In a patrol robot, an aluminium plate with electronics lies between two steel frame rails. Along each rail a slit remains through which damp air and splashes could rise. Close it over the rear bay.

- The slit is 5 mm wide and 180 mm long, between two cross tubes. Lengths count from the front one.
- The plate's underside is level with the rail's top. There is no ledge under the slit.
- The rail is a square tube of 30 mm, its edges rounded by 4 mm.
- Two cable ties, up to 5 mm wide and 2 mm thick, go round the rail at 20 and 150 mm.
- The plate comes last: it is slid in from the front, 6 mm above the rails, and then lowered. It must not need force.
- Left and right sides are mirror images.
- 5 to 45 °C, damp. 200 a year.

With no ledge below, the seal has to hang on the rail. It is a strip of closed-cell foam, 180 mm long, 10 mm wide and 20 mm high, stuck by its side to the rail's inner face. It reaches 10 mm inward, so the plate's edge laps over 5 mm of it. It is set 3 mm above the rail's top, and the plate presses it down by that much. The plate is slid in 3 mm clear of the strip, and soft foam gives way when it is lowered, so it still goes in by hand.

The height gives the strip its hold. Of the 20 mm, 3 stand above the rail and 4 face the rail's rounded edge, so 13 mm stick. Of a strip 10 mm high only 3 mm would stick, and the plate's push would peel them off.

Two notches, 6 mm long and 3 mm deep, straddle the cable ties; without them the ties would hold the strip off the rail.

The notches run through the strip's full height, so the same strip, turned over, fits the other side. A water jet cuts outline and notches from 20 mm sheet in one pass. A steel-rule die would squash foam of that thickness and leave the glued side hollow.

The part in CadQuery (millimetres):

```python
"""Rear rail gasket, as it lies on the right side.

x counts from the robot's middle to the rear: the slit begins at the front cross tube's face, x = 235.
The rail's inner face is at y = 205, and z = 0 is the strip's underside.
"""

import cadquery as cq

TUBE = 30
RAIL_Y = 220
END_X = 430
CROSS_X = 220
PIVOT_X = -300
AIR_WALL_X = -90
RAIL_GASKET = (10, 20)  # wide and thick: 13 of the 20 stick to the rail's flat face, below its rounded edge
RAIL_SPANS = {"front": (-END_X, PIVOT_X), "middle": (PIVOT_X, AIR_WALL_X), "rear": (CROSS_X, END_X)}  # from cross tube to cross tube
FRONT_TIES_X, REAR_TIES_X, TIE_NOTCH = (40, -50, -240, -390), (255, 385), (6, 3)  # the cable ties round the rails, and the room that the gaskets leave them


def patch(xs, ys, thick):
    return cq.Workplane("XY", origin=(xs[0], ys[0], 0)).rect(xs[1] - xs[0], ys[1] - ys[0], centered=False).extrude(thick)


def tie_ways(stations, thick):
    return (
        cq.Workplane("XY")
        .pushPoints([(x, RAIL_Y) for x in stations])
        .rect(TIE_NOTCH[0], TUBE + 2 * TIE_NOTCH[1])
        .extrude(thick)
    )


span = "rear"

(front, rear), (width, thick), face = RAIL_SPANS[span], RAIL_GASKET, RAIL_Y - TUBE / 2
gasket = patch((front + TUBE / 2, rear - TUBE / 2), (face - width, face), thick).cut(
    tie_ways(FRONT_TIES_X + REAR_TIES_X, thick)
)

result = gasket
```
